Wind has to move a wind chime's striker through this piece, which hangs lowest of all on a cord and catches the breeze. At 4 m/s, square to the wind, it must give at least 0.035 N, and it may weigh no more than 12 g. The 1.2 mm braided cord ends in a loop closed by a 5 mm bead. With the bead's underside as datum, the inside of the loop reaches 5 mm down, and the piece may extend 130 mm down and 160 mm across. A child may tug it with 20 N. It also carries the product's decoration, a garden scene of bamboo and water, which must read from both sides and survive sun and rain. The colour should match brass. Production is 20,000 a year.

Drag needs area and the weight limit needs a thin, light sheet, so this is a disc 85 mm across in 0.8 mm aluminium 5052, anodised gold. The picture is cut right through: it reads from both sides and cannot wear off. About 4,500 mm² of metal remains, weighing 9.6 g and giving 0.6 × 1.2 × 0.0045 × 4² = 0.05 N.

The volume pays for a progressive stamping die, which shapes the drawing. Line slots are 0.9 mm wide, more than the sheet thickness. Leaf points are rounded to 0.3 mm. The long slot beside the bamboo cane is broken by 1 mm bridges, and a 4 mm rim frames the open window.

The cord's eye is 4 mm wide, 4.4 mm from the edge, which leaves 0.6 mm under the bead. Its burr side is chamfered 0.3 mm to protect the braid. A 20 N tug shears the metal above it at only about 3 MPa.

The free leaves are the weak spot: a fingertip can bend them.

The eye sits 2.4 mm to the right of the disc's vertical centre line, so that the picture hangs straight. The open window makes the left side light, which puts the centre of mass about 2.4 mm to the right as well, 38 mm below the eye's top. An eye on the centre line would tip the scene by about 3.6°.

The model, in CadQuery:

```python
"""Sail, drawn about the disc's centre, with +Y up as it hangs. The bead's underside is at Y = 43."""

import cadquery as cq

SAIL_D = 85
SAIL_T = 0.8
SAIL_HOLE_D, SAIL_HOLE_UP = 4, 36
SAIL_HOLE_RIGHT = 2.4  # above the centre of mass, as the window makes the left side light
SAIL_HOLE_CHAMFER = 0.3  # coined on the back, where the punch leaves its burr
SAIL_RIM, CANE_LEFT, CANE_RIGHT, CANE_SLOT_W = 4, -18, -10.3, 1.6
LINE_W = 0.9
TIP_R = 0.3  # the points of leaves and punches are rounded
CANE_SLOTS = [(37.5, 25), (24, -25), (-26, -37)]
CANE_NODES, NODE_SWELL, NODE_R = [24.3, 22.5, 3, -8, -9.8], 0.5, 2
NODE_ENDS = (-16.6, -12.7)  # the node slots leave a bridge at each edge of the cane
SPRAYS = {  # leaves that stand in the window: heart of the spray, then (tip, width)
    (-23, 18): [((-24.5, 27), 2.6), ((-33.5, 23.5), 3), ((-37, 17), 2.8), ((-33.5, 8), 3.2), ((-25, 7.5), 3)],
    (-33.5, 2): [((-32, 10.5), 2.6), ((-39, 9), 2.6), ((-41, 2), 2.8), ((-39.5, -7.5), 3.2), ((-32.5, -10.5), 3),
                 ((-27, -5), 2)],
    (-21.5, -17.5): [((-33.5, -15), 3), ((-34.5, -21.5), 3), ((-29.5, -28), 3), ((-25.5, -31.5), 3),
                     ((-17.5, -27), 2.4), ((-15, -20.5), 2), ((-21, -12.5), 2.6)],
    (-16, -4.5): [((-25.5, -5), 3.6)]}
HEART_D, STALK_W = 3.4, 1.3
STALKS = [((-23, 18), (-29, 28)), ((-23, 19.5), (-17, 12.5)), ((-22.5, 18), (-17, 3))]
CUT_LEAVES = [
    ((8, 26), (14.5, 33.5), 2.6), ((10.5, 25.5), (23.5, 27.5), 2.8), ((13, 23), (25, 18), 3.2),
    ((12, 21.5), (18.5, 12.5), 2.4), ((6.5, 22), (12.5, 11), 2.8), ((2, 21), (7, 10.5), 2.7),
    ((4.5, 28.5), (6.5, 33), 1.4), ((-3, 21), (3.5, 29), 2.2), ((0.5, 22.5), (9.5, 24.5), 1.2),
    ((-5.5, 7.5), (-8.5, -1), 1.6), ((-5, 3), (1.5, -3.5), 2.8), ((-6, -2), (-2, -6.5), 1.5),
    ((-2.5, -34), (1, -36), 1.5)]
BRANCH = [(0.8, 19.5), (-2.8, 13.5), (-5, 9)]
WAVES = [  # slots that wind downward: where they start, turn and end in x, and the levels of their runs
    ([16, 30.5], [8.5]),
    ([0, 3.5], [3.8]),
    ([5, 27, 15, 29.5, 13, 37], [5.7, 2.8, 0, -4.2, -9]),
    ([29.5, 22, 33.5, 9, 28], [-12, -15.5, -19.7, -24.5]),
    ([15.5, 1.5, 21], [-27, -31.5]),
    ([4, 17], [-34.5]),
    ([CANE_RIGHT, -7.5], [-26.6])]
RIPPLES = [  # curls that branch off the waves: three points of an arc
    [(25, -4.2), (25.8, -3), (25.7, -1.8)], [(17, -4.2), (16, -5.7), (16.2, -7.2)], [(15, -4.2), (12, -4.3), (9.3, -4)],
    [(37, -9), (36.8, -7.8), (35.3, -7)], [(29, -19.7), (29.8, -18.5), (29.7, -17.3)],
    [(14, -19.7), (13, -21.2), (13.2, -22.7)], [(5.2, -27), (5.6, -28.4), (5.4, -29.7)],
    [(20, -24.5), (20.6, -27), (19, -29.7)], [(25.5, -24.5), (26.6, -26.3), (26, -28.3)]]


def leaf(root, tip, width):
    return (
        cq.Workplane()
        .moveTo(*root)
        .sagittaArc(tip, -width / 2)
        .sagittaArc(root, -width / 2)
        .close()
        .val()
    )


def wave(xs, levels):
    path = []
    x = xs[0]
    for turn, y, lower in zip(xs[1:], levels, levels[1:]):
        r = (y - lower) / 2
        end = turn - r if turn > x else turn + r
        path.append(cq.Edge.makeLine(cq.Vector(x, y), cq.Vector(end, y)))
        path.append(cq.Edge.makeThreePointArc(cq.Vector(end, y), cq.Vector(turn, y - r), cq.Vector(end, lower)))
        x = end
    path.append(cq.Edge.makeLine(cq.Vector(x, levels[-1]), cq.Vector(xs[-1], levels[-1])))
    return path


def slot(path, width):
    """Outline of a round-ended slot along a smooth chain of lines and arcs."""
    r = width / 2

    def beside(edge, t, distance):
        along = edge.tangentAt(t)
        return edge.positionAt(t) + cq.Vector(along.y, -along.x) * distance

    def side(edge, distance, ts):
        start, middle, end = [beside(edge, t, distance) for t in ts]
        if edge.geomType() == "LINE":
            return cq.Edge.makeLine(start, end)
        return cq.Edge.makeThreePointArc(start, middle, end)

    first, last = path[0], path[-1]
    end_cap = cq.Edge.makeThreePointArc(
        beside(last, 1, r), last.positionAt(1) + last.tangentAt(1) * r, beside(last, 1, -r))
    start_cap = cq.Edge.makeThreePointArc(
        beside(first, 0, -r), first.positionAt(0) - first.tangentAt(0) * r, beside(first, 0, r))
    return cq.Wire.assembleEdges(
        [side(edge, r, (0, 0.5, 1)) for edge in path]
        + [end_cap]
        + [side(edge, -r, (1, 0.5, 0)) for edge in reversed(path)]
        + [start_cap])


def line(start, end):
    return cq.Edge.makeLine(cq.Vector(*start), cq.Vector(*end))


def arc(*points):
    return cq.Edge.makeThreePointArc(*[cq.Vector(*p) for p in points])


window = (
    cq.Sketch()
    .circle(SAIL_D / 2 - SAIL_RIM)
    .push([(CANE_LEFT + SAIL_D / 2, 0)])
    .rect(SAIL_D, SAIL_D, mode="s")
    .reset()
)
for heart, leaves in SPRAYS.items():
    for tip, width in leaves:
        window.face(leaf(heart, tip, width), mode="s")
    window.push([heart]).circle(HEART_D / 2, mode="s").reset()
for ends in STALKS:
    window.face(slot([line(*ends)], STALK_W), mode="s")
window.push([(CANE_LEFT - NODE_SWELL + NODE_R, y) for y in CANE_NODES]).circle(NODE_R, mode="s").reset()
window.clean().vertices().fillet(TIP_R).reset()

cut_leaves = cq.Sketch()
for cut in CUT_LEAVES:
    cut_leaves.face(leaf(*cut))
cut_leaves.clean().vertices().fillet(TIP_R).reset()

cane_slots = cq.Sketch()
for high, low in CANE_SLOTS:
    cane_slots.push([(CANE_RIGHT, (high + low) / 2)]).rect(CANE_SLOT_W, high - low).reset()
cane_slots.vertices().fillet(CANE_SLOT_W / 4).reset()

sail = cq.Sketch().circle(SAIL_D / 2)
for y in CANE_NODES:
    sail.face(slot([line(*[(x, y) for x in NODE_ENDS])], LINE_W), mode="s")
for path in [wave(*row) for row in WAVES] + [[arc(*points)] for points in [BRANCH, *RIPPLES]]:
    sail.face(slot(path, LINE_W), mode="s")
sail.clean()

back = (0, 0, -SAIL_T / 2)
punches = cq.Workplane(origin=back).placeSketch(window, cut_leaves, cane_slots).extrude(SAIL_T)
result = (
    cq.Workplane(origin=back)
    .placeSketch(sail)
    .extrude(SAIL_T)
    .cut(punches)
    .faces("<Z")
    .workplane(origin=(SAIL_HOLE_RIGHT, SAIL_HOLE_UP, -SAIL_T / 2))
    .cskHole(SAIL_HOLE_D, SAIL_HOLE_D + 2 * SAIL_HOLE_CHAMFER, 90)
)
```
